- Rear half of a hand-held pipette's handle; closes it and backs up the works. 10,000 a year; wiped with ethanol.
- Datum: handle axis at the lower mouth; z up, y rearward from the joint plane.
- Outer skin, half width/depth: 11.6/11.6 at z 0, 13/15.7 at 30, 15/18.8 at 60, 14.1/19.6 at 93, 17/25 at 99.4.
- Front half: tongue 0.75 thick, 1 high, 0.95 under the skin, z 10 to 93.
- Sliding ring, 20 diameter, enters the mouth 5 mm. Guide tube, 14.5 diameter at z 10.
- Ears of chassis and cap: rear faces at y 4.5, screw holes at x ±9.1, z 27 and x ±10, z 91.5. Chassis deck: z 35.5 to 37, rear corners at x ±10.9, y 7 and x ±9.4, y 8.4.
- Cell tray: back at y 2.5, z 50.5 to 88.5. Motor: 13 diameter, axis y 9.6, z 49 to 80.
- Circuit board: underside z 97.4, to y 18.6. Cap screws from above: x ±7.9, y 16.8.
- Contact pins: 1.2 diameter, across the joint at z 98.8.

The shell has to locate many neighbours and still leave the mould in one pull, so everything inside stands along y. It is moulded in PC-ABS with a 1.8 mm wall; only the two pilot holes for the cap screws need side pins.

- A rib at z 10 has a half-round saddle of 7.32 radius, 0.05 clear of the guide tube.
- Ribs at z 59 and 77 end at y 2.5 and back up the tray. They are hollowed to 6.9 radius, which leaves the motor 0.4 mm.
- Four bosses press on the ears at y 4.5. Each screw head sits in a deep counterbore on 1.2 mm of plastic.
- Two short ribs end just under the circuit board and support it.
- The rebate for the tongue is 1.1 deep and leaves 0.85 mm of wall outside, so the joint shows as one line. It runs from z 9.8 to 93.2, 0.2 mm past the tongue at each end; at the tongue's own length it would leave no play there.
- The mouth is 20.3 across, 0.15 a side round the ring.
- The wall has a shallow pocket for the corners of the chassis deck: at z 35.5 and y 7 the plain wall's inside is at x 10.8, and the corners would cut 0.1 mm into it. The pocket goes out to x ±11.1 and y 7.4, from z 35.2 to 37.3, which clears the corners by 0.2 mm and leaves 1.4 mm of wall.

The model, in build123d:

```python
"""Rear shell."""

from functools import cache
from math import cos, hypot, pi, radians, sin, tan
from build123d import *

DRAFT = 0.6
FRONT, REAR, SIDES = -1, 1, (-1, 1)
HANDLE_Z = 214
HEAD_Z = 315.2
CHASSIS_Z = 249.5
TUBE_D = 14
DECK = 1.5  # thickness of the chassis' deck
MODULE = 0.3
PINION_TEETH = 11
GEAR_TEETH = 53
MOTOR_D = 13
MOTOR_Y = MODULE * (PINION_TEETH + GEAR_TEETH) / 2
ROWS = [(0, 11.6, 11.6, 11.6, 2, -0.01), (10, 11.9, 13, 12.5, 2.3, 0), (20, 12.3, 14.3, 13.9, 2.7, 0), (30, 13, 15.2, 15.7, 3.1, 0),
        (40, 13.9, 15.7, 17.4, 3.4, 0), (50, 14.7, 16, 18.5, 3.7, 0), (60, 15, 16, 18.8, 3.8, 0), (70, 14.9, 16, 18.7, 3.8, 0),
        (80, 14.4, 15.8, 18.5, 3.6, 0), (88, 14, 15.6, 18.6, 3.2, 0.02), (93, 14.1, 15.7, 19.6, 2.9, 0.05),
        (96.5, 15, 16.4, 21.8, 2.6, 0.08), (99.4, 17, 18, 25, 2.3, 0.1)]
WALL, SEAM, LAP, SADDLE_Z = 1.8, ROWS[-1][0], 1, 10
SHELL_SCREWS, LUG_Y = [(9.1, 27), (10, 91.5)], (2.5, 4.5)  # x and height; faces of the clamped lugs
PILOT, CLEAR, SCREW_SEAT = 1.35, 1.9, 5.7  # for thread-forming screws of 1.7
TRAY_BACK = 2.5
BEDS = (59, 77)
CAP_SCREWS = [(s * 7.9, 16.8) for s in SIDES]
HEAD_BOARD_Z = -3
HEAD_BOARD_T = 0.8
USB_RIB_X = 5.25
CONTACT_D = 1.2


def lean(length):
    return length * tan(radians(DRAFT))


def level(z):
    return Plane.XY.offset(z)


def upright(y):
    """The plane at y, seen from the front: x to the right, z up."""
    return Plane.XZ.offset(-y)


def mirrored(half):
    return half + [(-x, y) for x, y in half[::-1]]


def revolved(*profile, mode=Mode.ADD):
    """Turns the profile of (radius, z) about z."""
    with BuildSketch(Plane.XZ) as section:
        Polygon(*profile, align=None)
    return revolve(section.sketch, Axis.Z, mode=mode)


def stand(solid, plane, places, length, mode):
    add([plane.location * Pos(*place) * Rot(180 * (length < 0), 0, 0) * solid for place in places], mode=mode)


def pin(plane, places, d, length, taper=0, mode=Mode.ADD):
    """Round bosses or holes that stand on the plane and narrow by taper."""
    less = abs(length) * tan(radians(taper))
    stand(Solid.make_cone(d / 2, d / 2 - less, abs(length)) if taper else Solid.make_cylinder(d / 2, abs(length)), plane, places, length, mode)


def rib(plane, places, size, length, taper=DRAFT, mode=Mode.ADD):
    """Square ribs or slots that stand on the plane and narrow by taper."""
    (w, h), less = size, abs(length) * tan(radians(taper))
    stand(Rot(90, 0, 0) * Pos(-w / 2, 0, -h / 2) * Solid.make_wedge(w, abs(length), h, less, less, w - less, h - less), plane, places, length, mode)


def section(side, z, half, front, rear, fullness, rise):
    """Points on the front or rear half of a rounded section, which leans in from the parting plane."""
    depth, n, rise = (front, fullness, rise) if side == FRONT else (rear, min(fullness, 2.5), min(rise, 0.01))
    points = []
    for k in range(17):
        c, s = cos(k * pi / 16), abs(sin(k * pi / 16))
        r = (abs(c) ** n + s ** n) ** (-1 / n)
        y = depth * r * s
        points.append(((half - y * 0.02 * (n - 1.5)) * r * c, side * y, z - rise * y))
    return points


def lofted(side, rows):
    """A smooth half body through the rows, closed by flat faces."""
    skin = Face.make_surface_from_array_of_points([section(side, *row) for row in rows], tol=0.005, min_deg=3, max_deg=3)
    foot, *seams, top = skin.edges().sort_by(Axis.Z)
    chords = [Edge.make_line(edge @ 0, edge @ 1) for edge in (foot, top)]
    return Solid(Shell([skin, *[Face(Wire(rim)) for rim in ([foot, chords[0]], [top, chords[1]], seams + chords)]])).fix()


@cache
def handle(side, inset=0):
    """One half of the handle's solid shape, inset under its skin."""
    rows = []
    for below, row, above in zip([ROWS[0], *ROWS], ROWS, [*ROWS[1:], ROWS[-1]]):
        sizes = [row[i] - inset * hypot(1, (above[i] - below[i]) / (above[0] - below[0])) for i in (1, 2, 3)]
        rows.append((row[0], *sizes, *row[4:]))
    return lofted(side, rows)


def lap(outer, inner, play=0):
    """Two strips along the seam, between two depths under the skin, longer by play at each end."""
    foot, *between, top = ROWS[1:-2]
    rows = [(foot[0] - play, *foot[1:]), *between, (top[0] + play, *top[1:])]
    with BuildSketch(Plane.XZ) as strips:
        with BuildLine():
            edges = [Spline(*[(half - depth, z) for z, half, *_ in rows]) for depth in (outer, inner)]
            for end in (0, 1):
                Line(edges[0] @ end, edges[1] @ end)
        make_face()
        mirror(about=Plane.YZ)
    return strips.sketch


def screw_places():
    return [(s * x, z) for x, z in SHELL_SCREWS for s in SIDES]


def shell_ends(side):
    """The mouth that guides the ejector slide, the saddle for the guide tube and the beds of the charging contacts."""
    saddle = TUBE_D / 2 + lean(CHASSIS_Z - HANDLE_Z - SADDLE_Z) + 0.05
    revolved((0, 0), (10.15, 0), (10.15, 5.5), (9, 8), (saddle, 8), (saddle, 12), (0, 12), mode=Mode.SUBTRACT)
    rib(level(SEAM - CONTACT_D), [(0, 0)], (40, CONTACT_D), 2, taper=0, mode=Mode.SUBTRACT)


ledge, cradle = HEAD_Z + HEAD_BOARD_Z - HEAD_BOARD_T - HANDLE_Z, MOTOR_D / 2 + 0.4
with BuildPart() as room:
    add(handle(REAR, WALL))
    rib(upright(0), [(0, SADDLE_Z)], (40, 0.9), -20, -DRAFT, Mode.SUBTRACT)
    rib(upright(TRAY_BACK), [(0, z) for z in BEDS], (40, 1.1), -20, -DRAFT, Mode.SUBTRACT)
    rib(upright(11), [(s * (USB_RIB_X + 0.2), ledge - 2.1) for s in SIDES], (1.4, 4), -14, -DRAFT, Mode.SUBTRACT)
    rib(upright(CAP_SCREWS[0][1] - 1.9), [(x, SEAM - 2.4) for x, _ in CAP_SCREWS], (3.6, 5.6), -10, -DRAFT, Mode.SUBTRACT)
    pin(upright(LUG_Y[1]), screw_places(), 5.3, -20, -DRAFT, Mode.SUBTRACT)
    with BuildSketch(level(BEDS[0] - 2)):  # room for the motor
        with Locations((0, MOTOR_Y)):
            Circle(cradle)
        Polygon(*mirrored([(cradle + 0.2, 1), (cradle, MOTOR_Y)]), align=None)
    extrude(amount=BEDS[1] - BEDS[0] + 4)
with BuildPart() as shell:
    add(handle(REAR))
    add(room.part, mode=Mode.SUBTRACT)
    extrude(lap(0.85, WALL + 0.1, 0.2), LAP + 0.1, dir=(0, 1, 0), mode=Mode.SUBTRACT)
    rib(upright(0), [(0, CHASSIS_Z - HANDLE_Z + DECK / 2)], (22.4, DECK + 0.6), -7.4, mode=Mode.SUBTRACT)  # clears the corners of the chassis' deck
    rib(upright(0), [(s * 9, SHELL_SCREWS[0][1] + 1) for s in SIDES], (4.3, 7), -LUG_Y[1], mode=Mode.SUBTRACT)
    pin(upright(LUG_Y[1]), screw_places(), CLEAR, -3, mode=Mode.SUBTRACT)
    pin(upright(SCREW_SEAT), screw_places(), 3.5, -20, -DRAFT, Mode.SUBTRACT)
    pin(level(SEAM), CAP_SCREWS, PILOT, -4.5, mode=Mode.SUBTRACT)
    shell_ends(REAR)

result = shell.part
```
